We need the base that holds one axis's drive together. Origin on the axis, u toward the motor, v toward the worm.

Below is a bearing housing, 122 mm across: M4 threads at radius 55.5 (30, 150, 210, 330 degrees) and two 5 mm dowels at 15 and 195 degrees, standing 5.5 proud. Its bearing's 75 mm outer ring must be held down; the shaft carries a 53 mm spacer through the middle.

On top: a worm bracket, 80 long, v 44 to 87, with M5 screws at u 0 and ±18, v 78.1, and 6 mm pins at u ±32, v 81.1; a motor foot, M5 at u 91, v -17.5 and 16.5; a stop block, M5 at u 60.5, v ±7.5; sensor posts, M4 at radius 58, 173 and 224 degrees. Underneath, two cable clips, M4 at u ±25, v 83. Leave u 55 to 65, v 30 to 90 free: the worm's belt pulley dips through there.

Stall torque is 80 N m. Stay within 55 mm on the -v side. The head's second drive is a mirror image. 160 a year.

Everything here bolts to one plane, so a flat plate does it: 6.35 mm 6061, laser-cut, with threads and pin holes made in one jig so that worm, stop and sensors keep their places.

Because all holes go right through, the same plate turned over serves the mirrored drive.

The 68 mm centre hole clears the shaft parts and leaves a 3.5 mm lip over the bearing's ring. A disc of 62 mm radius covers the housing and is cut flat at 53.5 on the free side. One wing runs out to v 88 under the worm, another to u 103 under the motor.

The dowels take the torque: 80 / (2 × 0.0555) = 720 N each. The worm's thrust, 1600 N at stall, falls mostly on the dowel in the round hole and brings it to about 1800 N, or 65 MPa on 5.5 mm of plate. One stands in a round hole, the other in a slot that points at it with 0.4 mm each way. Two round holes would bind if the spacing scattered.

The sensor posts' threads have only 2 mm of metal outside them, which is enough for light sensors.

The model, in FreeCAD:

```python
"""Drive deck. It retains the bearing and carries worm, motor, stop and sensors; the second, mirrored drive takes it turned over."""

import math
import FreeCAD as App
import Part
from FreeCAD import Vector

T63 = 6.35
CLEAR = {2: 2.4, 3: 3.4, 4: 4.5, 5: 5.5, 6: 6.6, 8: 9}
HOUSING_TOP = 26
SHOULDER_D = 68
STOP_SCREWS = [(60.5, -7.5), (60.5, 7.5)]
MODULE = 1.25
WHEEL_TEETH = 80
WORM_D = 20
DECK_R, DECK_TOP_V, DECK_WING, DECK_SCREW_R, DECK_ANGLES = 62, 88, 103, 55.5, (30, 150, 210, 330)
DECK_DOWEL = (5, 12)
DOWEL_ANGLES = (15, 195)
SLIP = 0.02
DOWEL_FLOAT = 0.4  # the first dowel stands in a round hole of the deck, the second in a slot that points at it and leaves this much each way
WORM_RISE = 18
BRACKET_L = 80
BRACKET_SCREWS = [(u, 18) for u in (-18, 0, 18)]
PIVOT_AT, ECCENTRIC_AT, PIVOT = (32, 21), (-32, 21), (6, 20)  # the bracket swings into mesh about a dowel, and an eccentric pin sets and holds it
MOTOR_S = 56.4
MOTOR_W = 68
FOOT_SCREWS = [(91, -17), (91, 17)]
BELT_SPAN = 63.1
POST_R = 58
POST_ANGLES = (173, 224)
LEAD_CLIPS = [(-25, 83), (25, 83)]
KEEL_FLAT = 53.5  # the disc is cut flat here on the -v side, to stay within 55
LEAD_ANGLE = math.degrees(math.asin(MODULE / WORM_D))
FACE_MODULE = MODULE / math.cos(math.radians(LEAD_ANGLE))
WORM_V = FACE_MODULE * WHEEL_TEETH / 2 + WORM_D / 2
DECK_TOP = HOUSING_TOP + T63
WORM_W = DECK_TOP + WORM_RISE
MOTOR_V = WORM_V - math.sqrt(BELT_SPAN**2 - (MOTOR_W - WORM_W) ** 2)


def polar(r, angle):
    return r * math.cos(math.radians(angle)), r * math.sin(math.radians(angle))


def panel(span, radius):
    """A plate on z = 0 with rounded corners."""
    a0, a1, b0, b1 = span
    plate = Part.makeBox(a1 - a0, b1 - b0, T63, Vector(a0, b0, 0))
    upright = [e for e in plate.Edges if e.BoundBox.ZLength > T63 / 2]
    return plate.makeFillet(radius, upright)


def drill(shape, *holes):
    """Cuts holes through the sheet; holes are (diameter, places)."""
    tools = [Part.makeCylinder(d / 2, T63 + 2, Vector(x, y, -1)) for d, spots in holes for x, y in spots]
    return shape.cut(tools)


def deck_dowels():
    return [polar(DECK_SCREW_R, a) for a in DOWEL_ANGLES]


def foot_spots():
    return [(u, MOTOR_V + v) for u, v in FOOT_SCREWS]


def under_bracket(spots):
    return [(u, WORM_V + v) for u, v in spots]


def deck_threads():
    return (4, [polar(POST_R, a) for a in POST_ANGLES] + LEAD_CLIPS), (5, foot_spots() + STOP_SCREWS + under_bracket(BRACKET_SCREWS))


def deck_pin_holes():
    return (DECK_DOWEL[0] + SLIP, deck_dowels()[:1]), (PIVOT[0] + SLIP, under_bracket([PIVOT_AT, ECCENTRIC_AT]))


def dowel_slot():
    r = (DECK_DOWEL[0] + SLIP) / 2
    f = DOWEL_FLOAT
    wire = Part.Wire([
        Part.LineSegment(Vector(-f, -r, 0), Vector(f, -r, 0)).toShape(),
        Part.Arc(Vector(f, -r, 0), Vector(f + r, 0, 0), Vector(f, r, 0)).toShape(),
        Part.LineSegment(Vector(f, r, 0), Vector(-f, r, 0)).toShape(),
        Part.Arc(Vector(-f, r, 0), Vector(-f - r, 0, 0), Vector(-f, -r, 0)).toShape(),
    ])
    slot = Part.Face(wire).extrude(Vector(0, 0, T63 + 2))
    x, y = deck_dowels()[1]
    slot.Placement = App.Placement(Vector(x, y, -1), App.Rotation(Vector(0, 0, 1), DOWEL_ANGLES[1]))
    return slot


def deck_blank():
    half = BRACKET_L / 2 + 3
    disc = Part.makeCylinder(DECK_R, T63)
    disc = disc.cut(Part.makeBox(2 * DECK_R, DECK_R, T63 + 2, Vector(-DECK_R, -KEEL_FLAT - DECK_R, -1)))
    blank = disc.multiFuse([
        panel((-half, half, 0, DECK_TOP_V), 4),
        panel((0, DECK_WING, MOTOR_V - MOTOR_S / 2, MOTOR_V + MOTOR_S / 2), 5),
    ]).removeSplitter()
    return drill(blank, (SHOULDER_D, [(0, 0)]), (CLEAR[4], [polar(DECK_SCREW_R, a) for a in DECK_ANGLES]))


deck = drill(deck_blank(), *deck_threads(), *deck_pin_holes())
deck = deck.cut(dowel_slot())

result = deck
Part.show(result)
```
